- Hand lever of an over-centre latch that holds a pool robot's top on its debris tray. 200,000 a year.
- Datum: the pivot axis, at mid width. "Out" is away from the robot.
- Shell: two ears, faces 70.6 mm apart. A 2.5 × 8 mm steel pivot pin sits 2.7 mm deep in each, with a rubber ring (2.5 mm bore, 1 mm cord) round it to hold the lever open by friction.
- Recess behind the lever: back wall 8.6 mm in, roof 8.1 mm up.
- Hook: hangs on a 2.5 × 40 mm pin, 2.4 mm out and 2.6 mm up. Its knuckle is 32 mm wide and sweeps a circle of 8.8 mm; its shank is 38 mm wide from 4.5 mm below that pin, and 2.2 mm thick, from 1.3 mm out to 0.9 mm in of the pin's axis.
- The hook pulls down with 17 N when shut and 28 N when the robot is lifted.
- Opens to 153°; from about 100° it must carry the hook outward.
- Wet fingers, chlorinated water, sun.

Sun and pool water suggest ASA, and the volume suggests moulding. The face is a 2.5 mm wall, 70 mm wide, which leaves 0.3 mm to each ear. It reaches about 34 mm below the pivot for leverage. A cone in its middle stands about 7 mm out at the lower edge, so that a wet finger finds a hold.

The hook's knuckle runs in a gap of 32.6 mm between two 3 mm lugs. At 28 N each lug carries 14 N on 2.5 × 3 mm, about 1.9 MPa. Beyond the lugs the knuckle is cored from behind, but the 6.5 mm wide pivot lugs at its ends are not. With the pin holes alone, the plastic between them and the face would be up to about 5.5 mm thick, over twice the wall, and the face would sink there. So each end has one more blind hole, cored by the same slide as the pivot hole: 2 mm across and 5 mm deep, 3.9 mm out from the pivot and 1.5 mm below it. It leaves 1.7 mm to the face, and no spot round it is thicker than about 3.4 mm.

All three pins turn in 2.65 mm holes. The pivot holes are blind and have a 4.8 mm seat, 0.5 mm deep, for the friction ring; 0.8 mm is left for its 1 mm cord, so it is squeezed. Short tails above the hook's pin meet the hook's shoulders and swing it out. A slide at each end of the mould cores the holes.

The part in CadQuery (millimetres):

```python
"""Latch paddle. x runs along its width, y into the robot and z up; the pivot axis is at y = 4.4, z = 85.7."""

import math
import cadquery as cq

WALL = 2.5
DRAFT = 1.0
PLAY = 0.3  # between mouldings, wide enough to pass sand
PRESS = 0.1
LEAD_IN = 0.4
FAR = 260  # beyond every piece
SIDES = (-1, 1)
BAND_TOP = 77.5
PIVOT, TOGGLE = (4.4, 85.7), (2, 88.3)  # y, z of the shell's pins and of the hook's pin, which lies over centre
LATCH_PIN = 2.5
PIVOT_PIN_LENGTH = 8
KNUCKLE_R = 4.2
LUG = 3
PIVOT_LUG = 6.5
LUG_CORE, LUG_CORE_AT = (2, 5), (PIVOT[0] - 3.9, PIVOT[1] - 1.5)  # a blind hole that thins each pivot lug: diameter, depth; y, z
EAR_FOOT = 81.8
PIN_SEAT = 2.7
FRICTION_SEAT = (4.8, 0.5)
PICK_UP = (6.5, 2)
PADDLE_HALF, PADDLE_FRONT = 35, TOGGLE[0] - KNUCKLE_R
PADDLE_EDGE = [(-PADDLE_HALF, 57.5, 9), (0, 50, 70), (PADDLE_HALF, 57.5, 9)]  # lower edge: x, z, radius
PADDLE_FLARE, PADDLE_FOOT, PADDLE_NOTCH = (62, 14, 20), 46, 3  # the flare: height, radius, angle
THUMB = [(82, 4, -0.3), (PADDLE_FOOT - 1, 48, 8.4)]  # cone on the paddle: height, radius, how far it stands out
PADDLE_BUTTON = (4.2, 85.6, 0.4)  # radius, height, how far it stands out
HOOK_HALF = 16
HOOK_THICK = 2.2
HOOK_GRIP = (6, 0.8, 0.2, (-8, 10, 28))  # ribs on the hook's knuckle: length, width, height, angles
RECESS_BACK, RECESS_TOP = 13, 93.8


def slope(degrees):
    return math.tan(math.radians(degrees))


def outline(plane, corners):
    """A closed wire on a workplane through corners (x, y, radius), the first of them sharp."""
    points = [cq.Vector(c[0], c[1]) for c in corners]
    wire = plane.moveTo(points[0].x, points[0].y)
    for k in range(1, len(corners)):
        tip = points[k]
        if len(corners[k]) < 3:
            wire = wire.lineTo(tip.x, tip.y)
            continue
        come = (tip - points[k - 1]).normalized()
        go = (points[(k + 1) % len(points)] - tip).normalized()
        reach = corners[k][2] * math.tan(come.getAngle(go) / 2)
        a, b = tip - come * reach, tip + go * reach
        wire = wire.lineTo(a.x, a.y).tangentArcPoint((b.x, b.y), relative=False)
    return wire.close()


def rod(d, x0, x1, y=0, z=0):
    """A cylinder along x."""
    return cq.Workplane("YZ", origin=(x0, y, z)).circle(d / 2).extrude(x1 - x0)


def bar(corners, x0, x1):
    """An outline in y and z, drawn along x."""
    return outline(cq.Workplane("YZ", origin=(x0, 0, 0)), corners).extrude(x1 - x0)


def recess(x0, x1, z0, z1, y0, y1):
    """A rectangle in x and z, drawn along y; it widens on the way by the draft."""
    width, height = x1 - x0, z1 - z0
    grow = 2 * (y1 - y0) * slope(DRAFT)
    return (
        cq.Workplane("XZ", origin=((x0 + x1) / 2, y0, (z0 + z1) / 2))
        .rect(width, height)
        .workplane(offset=y0 - y1)
        .rect(width + grow, height + grow)
        .loft(ruled=True)
    )


HOOK_FACE = PADDLE_FRONT + WALL + LEAD_IN


def paddle_form(t=0):
    """All that lies behind the paddle's face; t moves it back."""
    z, r, angle = PADDLE_FLARE
    face = [
        (PADDLE_FRONT, RECESS_TOP),
        (PADDLE_FRONT, z, r),
        (PADDLE_FRONT - (z - PADDLE_FOOT) * slope(angle), PADDLE_FOOT),
        (FAR, PADDLE_FOOT),
        (FAR, RECESS_TOP),
    ]
    circles = [
        cq.Wire.makeCircle(r, cq.Vector(0, PADDLE_FRONT - out + r, z), cq.Vector(0, 0, 1))
        for z, r, out in THUMB
    ]
    cone = cq.Solid.makeLoft(circles, True)
    return bar(face, -FAR, FAR).union(cone).translate((0, t, 0))


def pivot_hole(side):
    """The blind hole for the pivot pin in one end of a paddle, with the seat of its friction ring."""
    d, depth = FRICTION_SEAT
    end = PADDLE_HALF + PLAY + PIN_SEAT - PIVOT_PIN_LENGTH - PRESS
    return rod(LATCH_PIN + PLAY / 2, side * end, side * FAR, *PIVOT).union(
        rod(d, side * (PADDLE_HALF - depth), side * FAR, *PIVOT)
    )


(y, z), back = TOGGLE, PADDLE_FRONT + WALL
inner, outer = HOOK_HALF + PLAY, PADDLE_HALF - PIVOT_LUG
knuckle = [
    (PADDLE_FRONT, z - KNUCKLE_R),
    (y + KNUCKLE_R, z - KNUCKLE_R + PLAY, 3.8),
    (y + KNUCKLE_R, z + KNUCKLE_R - PRESS, 4),
    (PADDLE_FRONT, z + KNUCKLE_R, KNUCKLE_R - PRESS),
]
lug = [
    (back - 1, EAR_FOOT - LEAD_IN),
    (PIVOT[0] + 3.4, EAR_FOOT, 3),
    (PIVOT[0] + 3.4, PIVOT[1] + 2.6, 3),
    (y, z + 2),
    (back - 1, z),
]
seat = z + HOOK_FACE + HOOK_THICK - y - inner * slope(DRAFT / 2)  # where the swung hook's shoulders meet the tails
tail = [
    (y, seat),
    (y + PICK_UP[0], seat),
    (y + PICK_UP[0], seat + PICK_UP[1], 1),
    (y, seat + PICK_UP[1] + PLAY),
]

edge = [(-PADDLE_HALF, z), *PADDLE_EDGE, (PADDLE_HALF, z)]
paddle = (
    paddle_form()
    .cut(paddle_form(WALL))
    .intersect(outline(cq.Workplane("XZ"), edge).extrude(FAR))
)
button = (
    cq.Workplane("XZ", origin=(0, back - 1, PADDLE_BUTTON[1]))
    .circle(PADDLE_BUTTON[0])
    .extrude(WALL - 1 + PADDLE_BUTTON[2])
)
paddle = paddle.union(button)

# knuckles, cored from behind between their lugs
paddle = paddle.union(bar(knuckle, -PADDLE_HALF, PADDLE_HALF))
for s in SIDES:
    paddle = paddle.union(bar(lug, s * (outer - 1), s * PADDLE_HALF))
paddle = paddle.union(bar(tail, -outer, outer))
for s in SIDES:
    x0, x1 = sorted((s * (inner + LUG), s * outer))
    paddle = paddle.cut(recess(x0, x1, BAND_TOP, z + KNUCKLE_R - WALL, back, RECESS_BACK))

# room for the hook's knuckle
notch = cq.Workplane("XY", origin=(0, -RECESS_BACK, z - PADDLE_NOTCH)).box(
    2 * inner, back + RECESS_BACK, RECESS_TOP - z + PADDLE_NOTCH, centered=(True, False, False)
)
paddle = (
    paddle.cut(recess(-inner, inner, BAND_TOP, RECESS_TOP, back, RECESS_BACK))
    .cut(rod(2 * (KNUCKLE_R + HOOK_GRIP[2] + PLAY), -inner, inner, y, z))
    .cut(notch)
)

paddle = paddle.cut(rod(LATCH_PIN + PLAY / 2, -FAR, FAR, y, z))
for s in SIDES:
    paddle = paddle.cut(pivot_hole(s))
    # blind holes in the pivot lugs, so that the face doesn't sink over them
    paddle = paddle.cut(rod(LUG_CORE[0], s * (PADDLE_HALF - LUG_CORE[1]), s * FAR, *LUG_CORE_AT))

result = paddle
```
